Please design the saddle that links a linear axis to the work table above it. Use x along the travel from the saddle's middle, y across, z up from the bed's underside.

Below: two guide blocks, tops at z 32, centred x ±29.5, y −14, each with M4 threads at y ±13 from its centre. The belt clamp's top is at z 33, y 18, 30 long, with M3 threads at x ±6 and a 3 mm pin between. The bed's walls reach z 38 at y 40 to 50, both sides. Near the +x end of the travel, the saddle's end also runs over the belt drive's shaft support, whose top is at z 32, y 6 to 30.

Above: a fixed cover, 116 wide, fills z 47 to 57 along the whole axis. The table's underside is at z 59, with M4 screws at x ±27.5, y ±65 and 5 mm dowels at x 0, y ±65.

Bumpers with M5 studs go on both ends at y −3, z 39. The home switch's flag goes on the end at x −50, with M3 screws at y −24 and −17.5, z 36. A fixture's earth lead attaches here too. Load is 90 N down at the table's edge, y 70. Keep within 110 long and 145 wide. Quantity: 600 a year.

The saddle has to pass under a fixed cover and still hold a table above it, so its section is a shallow U. I mill it from 6061-T6, 100 mm long and 140 mm wide.

The floor runs from z 32 to 46, 14 mm thick, and clears the cover by 1 mm. Two sides, each 10 mm wide, rise to z 59, with 2 mm of gap beside the cover. They take the table's M4 threads and dowels.

Two grooves underneath, 13 mm wide and 7 mm deep, clear the bed's walls by 1 mm above. A 1 mm deep channel brings the belt clamp's seat to z 33. It runs the full length, because it also has to clear the shaft support, by 1 mm. Guide and clamp screws are sunk into the floor so that their heads stay below the cover.

The 14 mm floor also gives the bumpers' M5 threads enough metal on the end faces. Two M3 threads on one end take the earth leads: one from a fixture, and one on to the frame. Two more, in the floor on the same end, take the home flag.

The saddle is anodised and rides on greased balls, so by itself it gives a fixture no dependable earth. Both earth threads, with an 8 mm circle around each, are therefore masked before anodising, which leaves bare metal under the lugs. From the thread on the machine's outer side, a flexible 2.5 mm² earth lead, 250 mm long, runs to the deck beside the axis, which is wired to the frame's earth.

I ask the deck's designer for an M4 earth stud welded on top for this lead, 90 mm out from the axis's middle and level with this end of the saddle at mid-travel. The saddle then moves 150 mm either way from it, and the thread is never more than 155 mm from the stud. The saddle's lug points outward, so that the spare length loops beside the table and not under the saddle.

CAD program (OpenSCAD, mm):

```openscad
// Saddle.

$fn = 96;

WEB = 8;
CEILING = 33;
CHANNEL_W = 32;
ANCHOR_SCREWS = [[-6, 0], [6, 0]];
ANCHOR_SEAT = 36;
FLAG_SCREWS = [[8, 36], [14.5, 36]];
BUMPER_TAP = 9;

// EG15 guide
GUIDE_TOP = 24;
GUIDE_SCREW = 4;
GUIDE_HOLES = [[0, -13], [0, 13]];

TABLE_W = 140;
Y_COVER_W = 116;
Y_COVER_Z = [47, 57];
SADDLE_Z = WEB + GUIDE_TOP;
SADDLE_TOP = 59;
TABLE_SCREWS = [55, 130];
SADDLE_SCREWS = [[-65, 52], [65, 52]];
DOWEL_D = 5;
PIN_D = 3;
DOWEL_PRESS = DOWEL_D - 0.02;
PIN_SLIP = PIN_D + 0.03;
PITCH = [[3, 0.5], [4, 0.7], [5, 0.8], [6, 1]];
CLEAR = [[3, 3.4], [4, 4.5], [5, 5.5], [6, 6.6]];
SINK = [[3, 6.2], [4, 7.5], [5, 9.5], [6, 11]];

// Y axis
BELT_Y = 18;
RAIL_Y = -14;
BLOCKS = [-29.5, 29.5];
CARRIAGE = 100;
SEAT = 39;
SWITCH_Y = -32;
BUMPER = [-3, 39];

DOWELS = [for (y = span(TABLE_SCREWS[1])) [0, y]];
FLOOR = Y_COVER_Z[0] - 1;
eps = 0.01;

function span(size, middle = 0) = [middle - size / 2, middle + size / 2];

module area(x, y) {
    translate([x[0], y[0]])
        square([x[1] - x[0], y[1] - y[0]]);
}

// Holes start at the origin and go down along -z.
module drill(d, depth) {
    translate([0, 0, -depth])
        cylinder(d = d, h = depth + eps);
}

// A blind thread, with its core hole three pitches deeper.
module tap(m, depth) {
    pitch = lookup(m, PITCH);
    core = m - pitch;
    bottom = depth + 3 * pitch;
    rotate_extrude()
        polygon([
            [0, eps], [0, -bottom - 0.3 * core], [core / 2, -bottom],
            [core / 2, -depth], [m / 2, -depth], [m / 2, eps]
        ]);
}

module counterbore(m, sunk, depth) {
    drill(lookup(m, CLEAR), depth);
    drill(lookup(m, SINK), sunk);
}

// A reamed or bored hole with a lead-in.
module seat(d, depth, size = 0.3) {
    rotate_extrude()
        polygon([
            [0, eps], [0, -depth], [d / 2, -depth],
            [d / 2, -size], [d / 2 + size + eps, eps]
        ]);
}

module profile() {
    difference() {
        area(span(TABLE_W), [SADDLE_Z, SADDLE_TOP]);
        area(span(CHANNEL_W - 2, BELT_Y), [SADDLE_Z - eps, CEILING]);
        area(span(Y_COVER_W + 4), [FLOOR, SADDLE_TOP + eps]);
        for (y = span(90))
            area(span(13, y), [SADDLE_Z - eps, 39]); // passes over the bed's walls
    }
}

module carriage_holes(top) {
    for (b = BLOCKS, p = GUIDE_HOLES)
        translate([b + p[0], RAIL_Y + p[1], top])
            counterbore(GUIDE_SCREW, top - SEAT, top);
    for (p = ANCHOR_SCREWS)
        translate([p[0], BELT_Y + p[1], top])
            counterbore(3, top - ANCHOR_SEAT, top);
    translate([0, BELT_Y, CEILING])
        rotate([180, 0, 0])
            seat(PIN_SLIP, top);
    for (p = FLAG_SCREWS)
        translate([-CARRIAGE / 2, SWITCH_Y + p[0], p[1]])
            rotate([0, -90, 0])
                tap(3, 6);
    for (side = [-1, 1])
        translate([side * CARRIAGE / 2, BUMPER[0], BUMPER[1]])
            rotate([0, side * 90, 0])
                tap(5, BUMPER_TAP);
}

difference() {
    rotate([90, 0, 90])
        linear_extrude(height = CARRIAGE, center = true)
            profile();

    carriage_holes(FLOOR);

    for (x = span(TABLE_SCREWS[0]), y = span(TABLE_SCREWS[1]))
        translate([x, y, SADDLE_TOP])
            tap(4, 9);

    for (p = DOWELS)
        translate([p[0], p[1], SADDLE_TOP])
            seat(DOWEL_PRESS, SADDLE_TOP - SADDLE_Z + eps);

    // for earth leads, from a fixture and to the frame; mask 8 mm circles from anodising
    for (p = SADDLE_SCREWS)
        translate([-CARRIAGE / 2, p[0], p[1]])
            rotate([0, -90, 0])
                tap(3, 8);
}
```
